We need the panel that closes the roof of a small camera aircraft and carries its plug-on sensor turret. It is the face a buyer sees first. 60,000 a year.

Datum: the turret's axis, y toward the tail, z = 0 at the turret's seat, which must be level.
- Roof opening: half width 17 mm from y = -42 to 55.1, tapering to 13.4 at y = -56.7, with the front edge set back to y = -52.4 between x = ±10.9. These are sharp corners; they are rounded by 1.1 mm at the front tips, which so end at y = -54.9, and by 5.1 mm at the back. The roof's line is at z = -4.0 at y = -56, -2.6 at -40, -1.5 at -5 and -0.8 at 45. The ledge lies 1 mm under this line, and the panel is glued to it. Round the opening the roof itself dips under its line: ahead of y = -10 by up to 0.65 mm, with z = -3.2 at y = -40, and at the back edge by about 0.7 mm, to z = -1.2.
- Turret: foot 27.6 mm wide, y = -13.4 to 16. Two 2.6 mm pegs, 5.2 long, at (±8.5, -3.5). Two hooks at x = ±(11.7 to 13.5), y = 2.5 to 10.5, catching 1.35 mm below the seat.
- Socket: body 11 x 3 mm at y = -8, its flange 1.2 mm below the seat.
- Leads run 3.6 mm below the seat behind y = 12.

The turret weighs about 15 g and gets pushed by hands.

The roof climbs toward the tail and the turret wants a level seat, so the panel has a raised middle. It stands 3.3 mm over the dipped roof at its front and 1.2 mm at its back edge.

I mould it in smoked PC. A polished cavity gives the visible face its gloss directly. The parting line goes on the foot of the edge, and the gate low on a long side between y = 0 and 35, where the roof opening hides them. The rim is 1.15 mm thick on the 1 mm ledge, so it stands 0.15 mm proud along the middle of its sides and 0.8 to 0.9 mm where the roof dips most, and never looks sunken.

The raised middle is hollowed to 1.2 mm. That leaves the hooks 0.15 mm of play under it. Their slots are 2.1 x 8.4 mm: wide enough for the barb to enter, with an outer edge that the barb then grips.

A side push should go into the pegs and not into the pins. The peg holes are 2.7 mm, with a 0.4 mm lead-in, and 4.9 mm bosses deepen them to 3 mm. The bosses end 0.6 mm above the leads' level. The socket's opening has 0.1 mm all round.

The model, in CadQuery:

```python
"""Top panel. The turret's seat, the brief's z = 0, is at z = 77.6 here; x and y are the brief's."""

import math
import cadquery as cq

WALL = 1.2
DRAFT = 0.7
PLAY = 0.1  # between mouldings that nest
LEAD_IN = 0.4
ROOF = [(-80, 70.9), (-58, 73.4), (-40, 75), (-5, 76.1), (45, 76.8), (76, 77.4), (104, 75.4)]  # y, z
CREASE, CREASE_R, FACET = 20, 6, 18  # the roof falls away at this angle outside the crease
PANEL = [(11, -52.3, 2), (13.4, -56.4, 1), (16.9, -42, 20), (16.9, 55, 5)]
DECK, DECK_TOP = [(0, -46.8, 45), (14.9, -44, 5), (16.3, -30, 30), (16.3, 54.4, 4.6)], 77.6
TURRET_PINS, TURRET_PLUG_Y = 10, -8  # at 1 mm pitch
TURRET_PEG = (8.5, -3.5)
PEG_D = 2.6
HOOK_HALF = 4
HOOK_Y = 6.5
HOOK_X = 12.9
HOOK_BARB = 0.6


def slope(angle):
    return math.tan(math.radians(angle))


def both(half):
    """The whole outline from its left half."""
    return [*half, *[(-c[0], *c[1:]) for c in reversed(half) if c[0]]]


def outline(corners, inset=0.0):
    """A closed wire through anticlockwise corners, each with its radius, moved inward by inset."""
    points, ends = [cq.Vector(c[0], c[1], 0) for c in corners], []
    for k, (p, c) in enumerate(zip(points, corners)):
        a, b = (p - points[k - 1]).normalized(), (points[(k + 1) % len(points)] - p).normalized()
        turn = math.atan2(a.cross(b).z, a.dot(b))
        p = p + cq.Vector(-a.y - b.y, a.x + b.x, 0) * (inset / (1 + a.dot(b)))
        r = max(c[2] - inset * math.copysign(1, turn), 0.2) if len(c) > 2 and c[2] else 0
        reach = r * math.tan(abs(turn) / 2)
        middle = p + (b - a).normalized() * (r / math.cos(turn / 2) - r) if r else None
        ends.append((p - a * reach, middle, p + b * reach))
    edges = []
    for (start, middle, end), after in zip(ends, ends[1:] + ends[:1]):
        if middle is not None:
            edges.append(cq.Edge.makeThreePointArc(start, middle, end))
        if (after[0] - end).Length > 1e-6:
            edges.append(cq.Edge.makeLine(end, after[0]))
    return cq.Wire.assembleEdges(edges)


def blend(*levels):
    """A solid with straight sides through levels (corners, height, inset)."""
    wires = [outline(corners, inset).translate(cq.Vector(0, 0, z)) for corners, z, inset in levels]
    return cq.Workplane(obj=cq.Solid.makeLoft(wires, True))


def pair(solid):
    return solid.mirror("YZ", union=True)


def revolved(profile):
    """Turns (r, z) points about z."""
    return cq.Workplane("XZ").polyline(profile).close().revolve(360, (0, 0, 0), (0, 1, 0))


def roof(down=0.0):
    """All that lies under the roof, lowered by down."""
    fall = (50 - CREASE) * slope(FACET)
    wires = []
    for y, top in ROOF:
        z = top - down
        section = both([(50, z - 70), (50, z - fall), (CREASE, z, CREASE_R - down)])
        wires.append(outline(section).moved(cq.Location(cq.Plane.named("XZ", (0, y, 0)))))
    return cq.Workplane(obj=cq.Solid.makeLoft(wires))


def deck_body(wall=0.0):
    """The panel's raised middle, which carries the turret."""
    crest = [(0, -41.2, 40), (13, -38.6, 5), (14.6, -26, 30), (14.6, 52.8, 3.4)]
    return blend((both(DECK), 72, wall), (both(DECK), 75.4 - wall / 2, wall + 0.1), (both(crest), DECK_TOP - wall, wall / 2))


def hook_slots(a, b):
    return pair(
        cq.Workplane("XY", origin=(HOOK_X - WALL - HOOK_BARB - 0.2, HOOK_Y, a))
        .box(WALL + HOOK_BARB + 0.2 + PLAY, 2 * (HOOK_HALF + 0.2), b - a, centered=(False, True, False))
    )


def peg_bosses():
    r, low, high = PEG_D / 2 + 1.15, DECK_TOP - 3, DECK_TOP - 0.5
    profile = [(0, low), (r, low), (r + (high - low) * slope(DRAFT), high), (0, high)]
    return pair(revolved(profile).translate((*TURRET_PEG, 0)))


def peg_holes():
    r, low = PEG_D / 2 + PLAY / 2, DECK_TOP - 3
    profile = [(0, low), (r - 0.04, low), (r, DECK_TOP - LEAD_IN), (r + LEAD_IN, DECK_TOP), (0, DECK_TOP)]
    return pair(revolved(profile).translate((*TURRET_PEG, 0)))


# the turret's socket
socket = (
    cq.Workplane("XY", origin=(0, TURRET_PLUG_Y, 74))
    .box(TURRET_PINS + 1 + 2 * PLAY, 3 + 2 * PLAY, 6, centered=(True, True, False))
)

panel = (
    cq.Workplane(obj=outline(both(PANEL)).translate(cq.Vector(0, 0, 70)))
    .toPending()
    .extrude(10)
    .intersect(roof(-0.15))
    .union(deck_body())
    .cut(roof(1))
    .cut(deck_body(WALL))
    .union(peg_bosses())
    .cut(hook_slots(74, 80))
    .cut(peg_holes())
    .cut(socket)
)

result = panel
```
